- Shields the outer flank of a cast arm socket on a drone from knocks during handling and transport.
- The flank is flat, about 76 mm high and 186 mm long. A beam of the frame butts against it from about x 143 inward.
- Datum: the socket's outer end, 38 mm above the flank's lower edge. x runs inward along the flank, y across it.
- Threaded M4 holes in the flank at x 51, y ±13 and at x 129, y 0.
- Knocks come mostly near the outer end, where the arm tube enters.
- No steady load.
- Sun, rain, fertiliser dust.
- Four sockets per aircraft, so 20,000 a year.

Only knocks load this piece, so it is a thin shell that spends its height where they come. Glass-filled nylon is stiff and does not corrode, and at 20,000 a year a mould pays.

The long part is a shallow tray, 100 mm long, up to 56 mm wide and 6 mm high, with 2 mm walls and an open back. Near the outer end a frame of 20 × 74 mm stands 11 mm high. It is hollowed from the front, which keeps its walls between 3.0 mm at the floor and 2.2 mm at the rim and avoids sink marks. Five small gussets brace it on the side toward the arm.

The three screws sit in wells with a 2.5 mm floor. A 2.2 mm button head then ends at 4.7 mm, below the 6 mm face, and cannot catch. Everything draws straight off the flank, so the mould needs no slides. The tray ends 11 mm beyond the screws' centres. Less the well's radius of 6.5 mm and the 2 mm wall, that leaves 2.5 mm for the mould's steel at the open back, and 1.9 mm at the bottom of the gap. With 9 mm only 0.5 mm would be left, a fragile blade, and filling the gaps would make lumps almost 6 mm thick at the outer end, which sink. The tray's inner end stays 3 mm clear of the beam.

Most inside corners are rounded, those of the wells by 0.4 mm, but those between the gussets and the frame, and the two where the edge of the frame's 2 mm base plate meets the tray are still sharp. Before the mould is made, these must be rounded by 0.4 mm. The model still has these sharp corners.

The model, in FreeCAD:

```python
"""Side cover. x runs outward and is 0 at the socket's outer end, so the cover lies at negative x; z points away from the flank."""

import math
import FreeCAD as App
import Part
from FreeCAD import Vector


def tan(degrees):
    return math.tan(math.radians(degrees))


def rect(u0, u1, v0, v1, radius=0):
    return [(u0, v0, radius), (u1, v0, radius), (u1, v1, radius), (u0, v1, radius)]


def centred(width, height, radius=0, u=0, v=0):
    return rect(u - width / 2, u + width / 2, v - height / 2, v + height / 2, radius)


def mirrored_v(half):
    return half + [(c[0], -c[1], *c[2:]) for c in half[::-1] if c[1]]


DRAFT = 1
WALL = 2.5
CLEAR = {3: 3.4, 4: 4.5, 5: 5.5, 6: 6.6, 8: 8.2}  # clearance holes
BUTTON_HEAD = {3: (5.7, 1.65, 2), 4: (7.6, 2.2, 2.5), 5: (9.5, 2.75, 3), 6: (10.5, 3.3, 4), 8: (14, 4.4, 5)}  # ISO 7380: across, high, key
SIDE_COVER = mirrored_v([(-140, 28, 3), (-80, 28, 60), (-40, 23, 5)])  # leaves 2.5 at the back between wells and walls, for the mould's steel
SIDE_COVER_H, SIDE_COVER_SCREWS = 6, [(-51, 13), (-51, -13), (-129, 0)]
BUMPER_FRAME, BUMPER_H = centred(20, 74, 7, -26), 11


def point(axis, u, v, along):
    return Vector(*{"X": (along, u, v), "Y": (u, along, v), "Z": (u, v, along)}[axis])


def rounded_path(points, radii):
    """The lines and arcs through corner points in space, as a closed path."""
    bends = []
    for k, (corner, radius) in enumerate(zip(points, radii)):
        if not radius:
            bends.append((corner, None, corner))
            continue
        a, b = (corner - points[k - 1]).normalize(), (points[(k + 1) % len(points)] - corner).normalize()
        half = math.acos(a.dot(b)) / 2
        leg = radius * math.tan(half)
        bends.append((corner - a * leg, corner + (b - a).normalize() * (radius / math.cos(half) - radius), corner + b * leg))
    edges = []
    for k, (start, middle, end) in enumerate(bends):
        if middle is not None:
            edges.append(Part.Arc(start, middle, end).toShape())
        onward = bends[(k + 1) % len(bends)][0]
        if (onward - end).Length > 1e-5:
            edges.append(Part.LineSegment(end, onward).toShape())
    return edges


def inset_by(corners, inset):
    flat = [Vector(c[0], c[1], 0) for c in corners]
    hand = math.copysign(1, sum(flat[k - 1].cross(p).z for k, p in enumerate(flat)))
    moved = []
    for k, p in enumerate(flat):
        a, b = (p - flat[k - 1]).normalize(), (flat[(k + 1) % len(flat)] - p).normalize()
        q = p + Vector(0, 0, hand).cross(a + b) * (inset / (1 + a.dot(b)))
        radius = corners[k][2] if len(corners[k]) > 2 else 0
        moved.append((q.x, q.y, radius and max(radius - inset * math.copysign(1, a.cross(b).z * hand), 0.3)))
    return moved


def sketch(corners, axis="Z", at=0, inset=0):
    corners = inset_by(corners, inset)
    return Part.Wire(rounded_path([point(axis, u, v, at) for u, v, _ in corners], [c[2] for c in corners]))


def prism(corners, axis, start, end, draft=0, inset=0):
    """An extrusion that narrows by its draft from start to end."""
    if draft:
        return Part.makeLoft([sketch(corners, axis, start, inset), sketch(corners, axis, end, inset + abs(end - start) * tan(draft))], True, True)
    return Part.Face(sketch(corners, axis, start, inset)).extrude(point(axis, 0, 0, end - start))


def peg(u, v, d, axis, start, end, draft=0):
    """A round boss or hole, d across at start."""
    base, way, length = point(axis, u, v, start), point(axis, 0, 0, end - start), abs(end - start)
    if draft:
        return Part.makeCone(d / 2, d / 2 - length * tan(draft), length, base, way)
    return Part.makeCylinder(d / 2, length, base, way)


def inside_corners(part, *levels):
    """The sharp inside edges of a part that lie at these levels."""

    def normal(face, at):
        return face.normalAt(*face.Surface.parameter(at))

    def is_sharp(edge):
        faces = part.ancestorsOfType(edge, Part.Face)
        first, last = edge.ParameterRange
        middle = edge.valueAt((first + last) / 2)
        a, b = normal(faces[0], middle), normal(faces[-1], middle)
        return math.degrees(a.getAngle(b)) > 45 and part.isInside(middle + (a - b).normalize() * 0.1, 1e-6, False)

    def at_level(edge):
        first, last = edge.ParameterRange
        heights = [edge.valueAt(t).z for t in (first, (first + last) / 2, last)]
        return any(all(abs(z - level) < 0.02 for z in heights) for level in levels)

    return [edge for edge in part.Edges if not edge.Degenerated and at_level(edge) and is_sharp(edge)]


def eased(room, end, radius=1.2):
    """A room with the edges of its lowest (0) or highest (-1) face rounded."""
    return room.makeFillet(radius, sorted(room.Faces, key=lambda face: face.CenterOfMass.z)[end].Edges)


def well(u, v, axis, foot, top, size=4):
    """A moulded screw well: its wall, and the room for the head and the shank."""
    d, way = BUTTON_HEAD[size][0] + 1.4, math.copysign(1, top - foot)
    return peg(u, v, d + 4, axis, foot, top, -DRAFT), [peg(u, v, d, axis, foot + way * WALL, top + way, -DRAFT), peg(u, v, CLEAR[size], axis, foot, foot + way * WALL)]


wells = [well(x, y, "Z", 0, SIDE_COVER_H - 0.5) for x, y in SIDE_COVER_SCREWS]
cover = prism(SIDE_COVER, "Z", 0, SIDE_COVER_H, 8)
cover = cover.fuse(prism(rect(-42, -8, -35, 35, 3), "Z", 0, 2, 3)).removeSplitter()
cover = cover.fuse(prism(BUMPER_FRAME, "Z", 0, BUMPER_H, 3)).removeSplitter()
ribs = [prism([(-17, 1), (-17, 9), (-9, 2), (-9, 1)], "Y", y - 2, y + 2).common(prism(rect(-20, 0, y - 1, y + 1), "Z", 0, 10, 2)) for y in range(-28, 29, 14)]
cover = cover.fuse(ribs).removeSplitter()
cover = cover.fuse(prism(centred(56, 2.4, 1, -92), "Z", SIDE_COVER_H, SIDE_COVER_H + 1.2, 10)).removeSplitter()
cover = cover.cut([eased(prism(SIDE_COVER, "Z", 0, SIDE_COVER_H - 2, 8, 2), -1, 0.4), eased(prism(BUMPER_FRAME, "Z", BUMPER_H, 2, 2, 2.8), 0)])
cover = cover.fuse([wall for wall, _ in wells]).removeSplitter()
cover = cover.cut([room for _, rooms in wells for room in rooms]).removeSplitter().Solids[0]
cover = cover.makeFillet(0.4, inside_corners(cover, WALL, SIDE_COVER_H - 2)).Solids[0]  # the wells, inside and out
cover = cover.makeFillet(0.8, inside_corners(cover, 2, SIDE_COVER_H)).Solids[0]

result = cover
Part.show(result)
```
